Three capacitor cans, 76.9 mm in diameter, stand on this carrier on the flat steel floor of an outdoor box, and each must screw in and out from above with no one reaching underneath. From the middle of the group, the cans' axes are at 70 mm left and right, 35 mm forward, and on the centreline 35 mm back; each has an M12 stud 16 mm long with a 1 mm toothed washer under the can, and earths itself through the stud. A 15 g shock loads the heaviest can with 160 N downward, or 44 N sideways at the carrier; 2,000 carriers are needed a year.

The studs need a captive thread and room below it, so the carrier is a hat section folded from 1.5 mm DC01, 210 mm long and 21 mm high. An M12 weld nut sits under each 15 mm hole. The stud passes through the 10 mm nut, and its tip stays 6 mm above the floor.

The top is 104 mm wide over the legs. This puts every can's axis only 17 mm from the outer face of a leg, so a downward shock goes into the leg with little bending of the top. Feet 18 mm wide turn outward, where spot-welding electrodes can reach them.

Nuts and feet are welded, which gives each can an earth path from its stud to the box without a separate wire. The part is punched and folded on general tools, then powder coated with the box, its threads and the 20.5 mm seats of the toothed washers masked, so that the teeth lock and earth on bare steel.

CAD program (build123d, mm):

```python
"""Cell base. A hat section on the floor, with a hole for a weld nut under each can; the nuts are not drawn.

The origin is in the middle of the group, on the underside of the top: the floor is at z = -19.5, and +y points to the front.
"""

from build123d import *

T, BEND_R = 1.5, 1.2  # 16 gauge steel
BEND_OUT = BEND_R + T
LAP = 18
TALL_H = 200
SHORT_H = 180
CAN_HOLE = 15
CELL_X = 70
CELL_STAGGER = 35
BASE_L, BASE_W, BASE_H = 210, 104, 21
CELLS = [(-CELL_X, CELL_STAGGER, TALL_H), (CELL_X, CELL_STAGGER, TALL_H), (0, -CELL_STAGGER, SHORT_H)]
Y = Vector(0, 1, 0)
Z = Vector(0, 0, 1)
UP = (Align.CENTER, Align.CENTER, Align.MIN)


def flange(corner, out, up, height, span, t=T, r=BEND_R):
    """A square bend and its leg: the sheet runs along out to the outer corner, and turns toward up."""
    with BuildPart() as part:
        with BuildSketch(Plane(corner, out, out.cross(up))):
            with Locations((-r - t, r + t)):
                Circle(r + t)
                Circle(r, mode=Mode.SUBTRACT)
                Rectangle(r + t, r + t, align=(Align.MIN, Align.MAX), mode=Mode.INTERSECT)
            with Locations((0, r + t)):
                Rectangle(t, height - r - t, align=(Align.MAX, Align.MIN))
        extrude(amount=span / 2, both=True)
    return part.part


with BuildPart() as part:
    Box(BASE_L, BASE_W - 2 * BEND_OUT, T, align=UP)
    for s in (-1, 1):
        add(flange((0, s * BASE_W / 2, T), Y * s, -Z, BASE_H - BEND_OUT, BASE_L))
        add(flange((0, s * (BASE_W / 2 - T), T - BASE_H), -Z, Y * s, LAP, BASE_L))
    with Locations(*[(x, y) for x, y, _ in CELLS]):
        Hole(CAN_HOLE / 2)

result = part.part
```
